This cover closes the -y side of the joint between a drone's arm tube and its lift motor, sheds spray, and lets the motor's fan draw air from below. With the rotor axis at x = y = 0 and the nozzle face at z = 0, the motor's fixed rim is 108 mm across with its underside at z = 60.8. Two M3 screws at x ±37, z 51.5 hold the cover against pads at y = -25.5. A lamp housing begins at x = 43, and a matching cover meets this one at y = 0. The nozzle pad, 26 mm wide from x = -41.8 to 27, must stay open at z = 0. A controller 51 mm wide starts at x = -52.5 and widens to 54 mm behind x = -67, above the 40 mm tube at z = 25. The controller's front takes the motor's plug and lets out the leads to the arm tube and the lamp, all within 16 mm of y = 0 and above z = 48, and these need a way through. A rivet head at x = 12, z = 25 needs access. The pads are ears of the lamp housing and of the controller, which the same screws clamp through the cover. Otherwise the cover carries only air and handling loads, at -30 to 50 °C; 1,500 are needed a year.

The cover carries no flight load, so a shell of 1.8 mm, and of 1.3 mm behind the sunk side panel, is enough. I mould it in PC-ABS, opening along y: the core forms the inside, and the walls lean for draft.

A round bowl of 54 mm radius follows the motor's rim and stops at z = 60.5, 0.3 mm below it. Three notches in its edge, each 10° wide and 3.2 mm deep, admit the fan's air. Below the bowl a hull narrows toward the keel, which lies at about z = 1, so the nozzle pad stands clear through its opening. At the rear a collar runs along the side of the controller with 0.3 mm of clearance.

Each screw sits in a pocket with a 2.5 mm floor, thicker than the shell because the head bears there. A round window of about 7.6 mm leaves the rivet within reach. The side panel is sunk by 0.5 mm, which leaves a band along the front seam.

CAD program (build123d, mm):

```python
"""Near cover."""

import functools
import math
from build123d import *

TUBE_Z = 25
CLAMP_END = 41.8
RING_END = 27
SEAT_Z = 58
WING_OUT = 23.5
PAD_Y = 13
RIVET_X = CLAMP_END - 29.8
CLEAR = {2.5: 2.7, 3: 3.4, 4: 4.5, 5: 5.5}  # clearance holes
WALL, SKIRT_R, SKIRT_TOP, CREASE_Z, BOWL_SLOPE = 1.8, 54, 60.5, 41.5, 30
SEAM_X, SEAM_GAP, KEEL_Z, COLLAR_TOP, COLLAR_END = 43, 0.2, 1, 53, -70.5
HULL = [(-75, 21.3, 29.5, 23), (SEAM_X + 2, 19.5, 32, 11)]  # x, half width at the keel, half width at the crease, bilge radius
RAKE = [(COLLAR_END, 34.5), (-43.5, 0)]
PANEL_DEPTH, PANEL_BEVEL, SEAM_BAND, CHINE_Z, BLEND_R = 0.5, 1.5, 2, 12.5, 6  # the sunk side leaves a band along the seam and a rail along the keel; the collar blends into the bowl
NOTCH_PITCH, NOTCH_ANGLE, NOTCH_DEPTH = 22.5, 10, 3.2  # air inlets
COVER_SCREW_X, COVER_SCREW_Z, POCKET_R, POCKET_FLOOR, EAR = 37, 51.5, 4.3, 2.5, 2
RIVET_WINDOW, CABLE_GATE = 7.6, 19
CASE_NOSE = -52.5
CASE_STEP = -67
CASE_Y = 27
CASE_NECK = 25.5
TRAY_FLOOR = 47.5
MIN = Align.MIN
MID = Align.CENTER
UP = (MID, MID, MIN)


def tan(degrees):
    return math.tan(math.radians(degrees))


def polar(r, degrees):
    return r * math.cos(math.radians(degrees)), r * math.sin(math.radians(degrees))


def shape(points, radius=0, plane=Plane.XY):
    """A face through points, with its corners rounded; its normal is the plane's."""
    area = sum(a[0] * b[1] - a[1] * b[0] for a, b in zip(points, [*points[1:], points[0]]))
    with BuildSketch(plane) as sketch:
        Polygon(*(points if area > 0 else points[::-1]), align=None)
        if radius:
            fillet(sketch.vertices(), radius)
    return sketch.sketch


def box_outline(a0, a1, b0, b1):
    return [(a0, b0), (a1, b0), (a1, b1), (a0, b1)]


def level(z):
    return Plane.XY.offset(z)


def across(x):
    """The plane at x, with y and z as its axes."""
    return Plane.YZ.offset(x)


def beside(y):
    """The plane at y, with x and z as its axes; its normal is -y."""
    return Plane.XZ.offset(-y)


def skirt(wall=0):
    """The round bowl under the motor; with wall, the room inside it."""
    r, top = SKIRT_R - wall, SKIRT_TOP + 40 * bool(wall)
    edge = CREASE_Z + wall * tan(45 - BOWL_SLOPE / 2)
    with BuildPart() as bowl:
        with BuildSketch(Plane.XZ) as profile:
            add(shape([(0, edge - (r - 15) * tan(BOWL_SLOPE)), (15, edge - (r - 15) * tan(BOWL_SLOPE)), (r, edge), (r, top), (0, top)]))
            if not wall:
                fillet(profile.vertices().group_by(Axis.X)[-1].sort_by(Axis.Y)[0], 1.2)
        revolve(axis=Axis.Z)
    return bowl.part.rotate(Axis.Z, 90)


def hull_section(x, keel, shoulder, bilge, wall=0):
    """Half of the hull's outline at x, on the -y side; keel and collar lean by 1 degree, for draft, and the keel's inside by 3."""
    lean, draft = (shoulder - keel) / (CREASE_Z - KEEL_Z), tan(3 if wall == WALL else 1)
    low, top = KEEL_Z + wall, COLLAR_TOP + 0.5 - wall
    foot, side = keel + lean * wall - wall * math.hypot(1, lean), shoulder - wall
    with BuildSketch(across(x)) as section:
        add(shape([(5, low - 5 * draft), (-foot, low + foot * draft), (-side, CREASE_Z), (-side, top - side * tan(1)), (5, top + 0.1)]))
        fillet(section.vertices().sort_by_distance((-foot, low, 0))[0], bilge - wall)
        fillet(section.vertices().sort_by_distance((-side, top, 0))[0], 0.3 if wall else 1.2)
    return section.sketch


def hull(wall=0):
    with BuildPart() as solid:
        loft([hull_section(*row, wall) for row in HULL], ruled=True)
    return solid.part


def hull_side(x, z, depth):
    """The point at x and z that lies depth under the near side of the hull."""
    (x0, keel0, shoulder0, _), (x1, keel1, shoulder1, _) = HULL
    along, rise = (x - x0) / (x1 - x0), (z - KEEL_Z) / (CREASE_Z - KEEL_Z)
    keel, shoulder = keel0 + along * (keel1 - keel0), shoulder0 + along * (shoulder1 - shoulder0)
    return depth - keel - rise * (shoulder - keel), z


def side_panel():
    """What is sunk into the hull's side, between the rail and the crease; it rises to the band by a bevel."""
    band, deep = SEAM_X - SEAM_GAP - SEAM_BAND, 8 * PANEL_DEPTH
    sections = []
    for x, depth in ((COLLAR_END - 2, deep), (band - 8 * PANEL_BEVEL, deep), (band + PANEL_BEVEL, -PANEL_DEPTH)):
        rail, crease = CHINE_Z + depth / 2, CREASE_Z - 4 * depth
        sections.append(shape([hull_side(x, CHINE_Z - 0.5, -1), hull_side(x, rail, depth), hull_side(x, crease, depth), hull_side(x, CREASE_Z + 4, -1)], plane=across(x)))
    with BuildPart() as panel:
        loft(sections, ruled=True)
        add(hull(PANEL_DEPTH), mode=Mode.SUBTRACT)
    return panel.part


def collar_blend(wall=0):
    """A cove round the back of the bowl, as wide as the collar that it stands on; with wall, the room inside it."""
    foot = COLLAR_TOP - 0.1
    with BuildPart() as blend:
        with BuildSketch(Plane.XZ):
            add(shape(box_outline(1 + wall - SKIRT_R, -SKIRT_R - BLEND_R, foot - 0.5 - wall, foot + BLEND_R)))
            with Locations((-SKIRT_R - BLEND_R - 0.05, foot + BLEND_R)):
                Circle(BLEND_R + wall, mode=Mode.SUBTRACT)
        revolve(axis=Axis.Z, revolution_arc=45)
        extrude(shape([(0, 0), *[(x, 1.3 + wall - shoulder) for x, _, shoulder, _ in HULL[::-1]], (HULL[0][0], 0)]), SKIRT_TOP, mode=Mode.INTERSECT)
    return blend.part


def u_shape(x, r, top, y):
    """A round-bottomed notch about a cover screw, in the plane at y."""
    with BuildSketch(beside(y)) as notch:
        with BuildLine():
            Polyline((x - r, COVER_SCREW_Z), (x - r, top), (x + r, top), (x + r, COVER_SCREW_Z))
            ThreePointArc((x + r, COVER_SCREW_Z), (x, COVER_SCREW_Z - r), (x - r, COVER_SCREW_Z))
        make_face()
    return notch.sketch


def notch_span(angle, part):
    return [polar(SKIRT_R, angle + way * NOTCH_ANGLE / 2)[part] for way in (-1, 1)]


@functools.cache
def cover_room():
    """All that lies inside the near cover: the bowl, the hull, and the openings for pad, controller and leads."""
    inner = -WING_OUT - EAR
    with BuildPart() as room:
        add(skirt(WALL))
        add(hull(WALL))
        add(collar_blend(WALL))
        extrude(shape([(-90, 5), (-90, -PAD_Y - 0.5), (RING_END + 0.5, -PAD_Y - 0.5), (RING_END + 1.5, 5)], plane=level(-40)), 55)
        gate = [(-90, 5), (-90, -CASE_Y - 0.3), (CASE_STEP + 0.5, -CASE_Y - 0.3), (CASE_STEP + 2, -CASE_NECK - 0.3), (CASE_NOSE + 0.3, -CASE_NECK - 0.3), (CASE_NOSE + 0.7, -CABLE_GATE), (-40, -CABLE_GATE), (-40, 5)]
        extrude(shape(gate, plane=level(TRAY_FLOOR)), 55)
        for x in (-COVER_SCREW_X, COVER_SCREW_X):
            loft([u_shape(x, POCKET_R + 1.5, SEAT_Z - 1.7, inner), u_shape(x, POCKET_R + 2, SEAT_Z - 0.3, inner - 25)], ruled=True, mode=Mode.SUBTRACT)
    return room.part


@functools.cache
def cover_recesses():
    """What is sunk into the near cover from outside: screw pockets, air inlets and the rivet's window."""
    floor = -WING_OUT - EAR - POCKET_FLOOR
    with BuildPart() as cuts:
        for x in (-COVER_SCREW_X, COVER_SCREW_X):
            loft([u_shape(x, POCKET_R - 0.1, SKIRT_TOP + 3, floor), u_shape(x, POCKET_R + 0.4, SKIRT_TOP + 4, floor - 30)], ruled=True)
            with Locations(beside(-WING_OUT - EAR) * Pos(x, COVER_SCREW_Z)):
                Cylinder(CLEAR[3] / 2, POCKET_FLOOR + 1, align=UP)
        for angle in (-90 - NOTCH_PITCH, -90, -90 + NOTCH_PITCH):
            extrude(shape(box_outline(*notch_span(angle, 0), SKIRT_TOP - NOTCH_DEPTH, SKIRT_TOP + 3), 0.5, beside(-45)), 14, taper=-1)
        with Locations(beside(-22) * Pos(RIVET_X, TUBE_Z)):
            Cone(RIVET_WINDOW / 2 - 0.1, RIVET_WINDOW / 2 + 0.4, 30, align=UP)
    return cuts.part


@functools.cache
def make_near_cover():
    side_view = [(SEAM_X - SEAM_GAP, 0), (SEAM_X - SEAM_GAP, 70), (COLLAR_END, 70), *RAKE]
    with BuildPart() as cover:
        add(hull())
        add(side_panel(), mode=Mode.SUBTRACT)
        add(skirt())
        add(collar_blend())
        extrude(shape(side_view, plane=beside(-0.1)), 60, mode=Mode.INTERSECT)
        add(cover_room(), mode=Mode.SUBTRACT)
        add(cover_recesses(), mode=Mode.SUBTRACT)
    return cover.part


result = make_near_cover()
```
